- Central gear of the second planetary stage in a hip drive. It must turn four times for each turn of the output.
- Datum: the lower face of the planets, z = 0, on the drive's axis.
- Four planets, 24 teeth, module 0.5, 20°, 8 mm wide, at 12 mm centre distance, inside a fixed ring of 72 teeth.
- Driven by a sintered steel plate from z 8.2 to 10.6. The opening in the plate can be cut to suit.
- A 4 mm shaft runs through the middle at five times this gear's speed. The teeth on that shaft start at z 10.7.
- Below z = 0 lies a thrust washer, 4.2 mm bore and 10 mm outside.
- Torque 9 N m at peak, reversing; about 390 rpm; greased.
- 60,000 a year.

A ratio of 4 in a 72-tooth ring needs 72 / (4 - 1) = 24 teeth. If the four planets share evenly, each mesh carries 9 / (4 x 0.006) = 375 N. That bends a tooth to about 375 / (8 x 0.5 x 0.34) = 276 MPa at peak torque, in both directions. So the gear is 16MnCr5, turned, hobbed and case-hardened.

The teeth run on past the planets, over the full 10.2 mm. Their upper 2 mm serve as a spline in the plate, so no second form has to be cut. There 9 N m presses 1,500 N on 24 flanks of 2 x 1 mm, about 31 MPa.

The 5 mm bore clears the faster shaft by 0.5 mm all round and leaves 2.9 mm of metal under the teeth. Both ends of the bore are chamfered by 0.3 mm.

CAD program (CadQuery, mm):

```python
"""Sun gear."""

import math
import cadquery as cq


def sin(degrees):
    return math.sin(math.radians(degrees))


def cos(degrees):
    return math.cos(math.radians(degrees))


def polar(r, degrees):
    return r * cos(degrees), r * sin(degrees)


def spaced(count, first=0):
    return [first + 360 * k / count for k in range(count)]


LEAD_IN = 0.3
MODULE, PRESSURE_ANGLE, BACKLASH = 0.5, 20, 0.03
SUN_TEETH = 24
SUN_W = 10.2
SUN_BORE = 5


def turned(profile):
    """Revolves a profile of (radius, z) about z."""
    return cq.Workplane("XZ").polyline(profile).close().revolve(360, (0, 0, 0), (0, 1, 0))


def flank(teeth):
    """(radius, half angle) up one involute flank: root, base circle, middle and tip."""
    r = MODULE * teeth / 2
    base = r * cos(PRESSURE_ANGLE)
    root, tip = r - 1.25 * MODULE, r + MODULE
    thick = math.pi * MODULE / 2 - BACKLASH

    def involute(radius):
        angle = math.acos(min(base / radius, 1))
        return math.tan(angle) - angle

    return [(q, math.degrees(thick / 2 / r + involute(r) - involute(q))) for q in (root, base, (base + tip) / 2, tip)]


def gear(teeth):
    """Outline of a spur gear with a tooth on +x."""
    side = flank(teeth)
    outline = cq.Workplane("XY")
    for k, angle in enumerate(spaced(teeth)):
        up, down = ([polar(r, angle + way * half) for r, half in side] for way in (-1, 1))
        outline = outline.lineTo(*up[0]) if k else outline.moveTo(*up[0])
        outline = (
            outline.lineTo(*up[1])
            .threePointArc(up[2], up[3])
            .lineTo(*down[3])
            .threePointArc(down[2], down[1])
            .lineTo(*down[0])
        )
    return outline.close()


teeth = SUN_TEETH
width = SUN_W
bore = SUN_BORE

result = gear(teeth).extrude(width).cut(
    turned([(0, 0), (bore / 2 + LEAD_IN, 0), (bore / 2, LEAD_IN), (bore / 2, width - LEAD_IN), (bore / 2 + LEAD_IN, width), (0, width)])
)
```
